One lever must work both valves of a spray gun, air first. Distances are from its pivot, a 4 mm pin through a body boss 14.2 mm wide.

- Air stem: 3 mm, domed, 41 mm below. At rest its end is 9.8 mm ahead of the pivot; it must move back 7.9 mm.
- Paint needle: 3 mm, 25 mm below, running fore and aft through the lever. A sleeve on it shows a flat face 6.4 mm across, 6.2 mm ahead. It must start after the air stem has moved 1.6 mm, then travel 3.7 mm.
- Bridge of the body: 13 mm wide, underside 18 mm below, passing over the needle.
- Body behind: 12.5 mm back; its boss round the air stem, 8 mm across, 7.5 mm back.

Fingers pull 73 mm below the pivot, normally with 22 N, at worst 100 N. Both contacts rub at each pull. Expect paint, thinner and damp hands. Volume: 50,000 a year.

A channel that straddles the body gives two pivot ears and a cross web to push both valves, all from one blank. I form it from 1.5 mm 16MnCr5 sheet, case-harden it for the rubbing contacts and nickel-plate it.

The channel is 18 mm wide, so its 15 mm inside clears the boss by 0.4 mm a side. The web leans 8° at rest and touches the air stem; after 2.2° it meets the sleeve, and 11° gives both full strokes. It stops 20 mm below the pivot, under the bridge. An eye 3.8 mm wide and 6.6 mm long passes the needle but not the sleeve.

With the needle locked, 100 N bends the two 11 mm sides at 5,120 Nmm / 60 mm³ = 85 MPa. The weak spot, to be load-tested, is the 2.7 mm strip above the eye, which takes the sleeve's 335 N. Below, the blade narrows to 13 mm, with edges rounded for the finger.

The part in FreeCAD (millimetres):

```python
"""Trigger."""

import math
import FreeCAD as App
import Part
from FreeCAD import Vector

PIVOT_Z = 25
PIN_HOLE = 4.2
SHEET, TRIGGER_HALF, EAR_R, TRIGGER_BEND, TRIGGER_LEAN = 1.5, 9, 5.5, 3, 8
WEB_TOP, EYE_AT, EYE_L, EYE_W = 20, 26, 6.6, 3.8  # the web's end and the needle's eye, below the pivot
STRAIGHT = 44  # length of the plain channel below the pivot
BLADE = [(-11.5, -22, 3, 7.8, 3.5), (-10.6, -27, -2, 6.8, 4.2), (-8.2, -39, -8, 6.5, 5), (-6.4, -51, -4, 6.5, 5.2),
         (-6.9, -60, 17, 6.5, 5.2), (-10.2, -65.7, 42, 6.3, 4.3), (-15, -69.3, 58, 6.1, 3.8), (-21, -72.5, 62, 6, 3.6)]  # x, z, slope, half width, corner
BLADE_EDGE = [(-1, -27), (-0.5, -40), (-0.7, -51), (-3, -60.5), (-8, -67.5), (-14.5, -71.2)]
UPPER = App.Placement(Vector(0, 0, 0), App.Rotation(Vector(0, 1, 0), TRIGGER_LEAN))


def upper(x, z):
    return UPPER.multVec(Vector(x, 0, z))


def trigger_form(inset=0, depth=13):
    """The solid that the trigger's outside, or its inside at inset = SHEET, is bent round."""
    def section(place, half, corner):
        y = half - inset
        r = corner - inset
        mid = r * (1 - math.sqrt(0.5))
        wire = Part.Wire([
            Part.LineSegment(Vector(inset + r, -y, 0), Vector(depth, -y, 0)).toShape(),
            Part.LineSegment(Vector(depth, -y, 0), Vector(depth, y, 0)).toShape(),
            Part.LineSegment(Vector(depth, y, 0), Vector(inset + r, y, 0)).toShape(),
            Part.Arc(Vector(inset + r, y, 0), Vector(inset + mid, y - mid, 0), Vector(inset, y - r, 0)).toShape(),
            Part.LineSegment(Vector(inset, y - r, 0), Vector(inset, r - y, 0)).toShape(),
            Part.Arc(Vector(inset, r - y, 0), Vector(inset + mid, mid - y, 0), Vector(inset + r, -y, 0)).toShape(),
        ])
        wire.Placement = place
        return wire

    knee = section(UPPER * App.Placement(Vector(-EAR_R, 0, -STRAIGHT), App.Rotation()), TRIGGER_HALF, TRIGGER_BEND)
    rows = [section(App.Placement(Vector(x, 0, z - PIVOT_Z), App.Rotation(Vector(0, 1, 0), slope)), half, corner)
            for x, z, slope, half, corner in BLADE]
    channel = Part.Face(knee).extrude(upper(0, STRAIGHT + EAR_R + 3))
    blade = Part.makeLoft([knee, *rows], True, False, False, 8)
    return channel.fuse(blade)


edge = [Vector(x, 0, z - PIVOT_Z) for x, z in BLADE_EDGE]
front = upper(EAR_R, 3 - STRAIGHT)
spline = Part.BSplineCurve()
spline.interpolate([front, *edge])
outline = Part.Wire([
    Part.Arc(upper(-EAR_R, 0), upper(0, EAR_R), upper(EAR_R, 0)).toShape(),
    Part.LineSegment(upper(EAR_R, 0), front).toShape(),
    spline.toShape(),
    *Part.makePolygon([
        edge[-1],
        edge[-1] + Vector(-4, 0, 6),
        upper(-EAR_R - 3, -STRAIGHT),
        upper(-EAR_R - 3, 0),
        upper(-EAR_R, 0),
    ]).Edges,
])
profile = Part.Face(outline).translated(Vector(0, -2 * TRIGGER_HALF, 0)).extrude(Vector(0, 4 * TRIGGER_HALF, 0))
pin_hole = Part.makeCylinder(PIN_HOLE / 2, 4 * TRIGGER_HALF, Vector(0, -2 * TRIGGER_HALF, 0), Vector(0, 1, 0))
trigger = trigger_form().cut(trigger_form(SHEET, 14)).common(profile).cut(pin_hole)

# The web ends under the bridge, and has an eye for the needle
bridge = Part.makeBox(2 * EAR_R, 2 * (TRIGGER_HALF - SHEET), 2 * WEB_TOP,
                      Vector(-2 * EAR_R, SHEET - TRIGGER_HALF, -WEB_TOP))
bridge = bridge.makeFillet(1, [e for e in bridge.Edges if e.BoundBox.XLength > EAR_R])
bridge.Placement = UPPER

eye_r = EYE_W / 2
eye_top = -EYE_AT + EYE_L / 2 - eye_r
eye_bottom = -EYE_AT - EYE_L / 2 + eye_r
slot = Part.Wire([
    Part.Arc(Vector(0, eye_r, eye_top), Vector(0, 0, eye_top + eye_r), Vector(0, -eye_r, eye_top)).toShape(),
    Part.LineSegment(Vector(0, -eye_r, eye_top), Vector(0, -eye_r, eye_bottom)).toShape(),
    Part.Arc(Vector(0, -eye_r, eye_bottom), Vector(0, 0, eye_bottom - eye_r), Vector(0, eye_r, eye_bottom)).toShape(),
    Part.LineSegment(Vector(0, eye_r, eye_bottom), Vector(0, eye_r, eye_top)).toShape(),
])
eye = Part.Face(slot).extrude(Vector(-2 * EAR_R, 0, 0))
eye.Placement = UPPER

result = trigger.cut(bridge).cut(eye).removeSplitter()
Part.show(result)
```
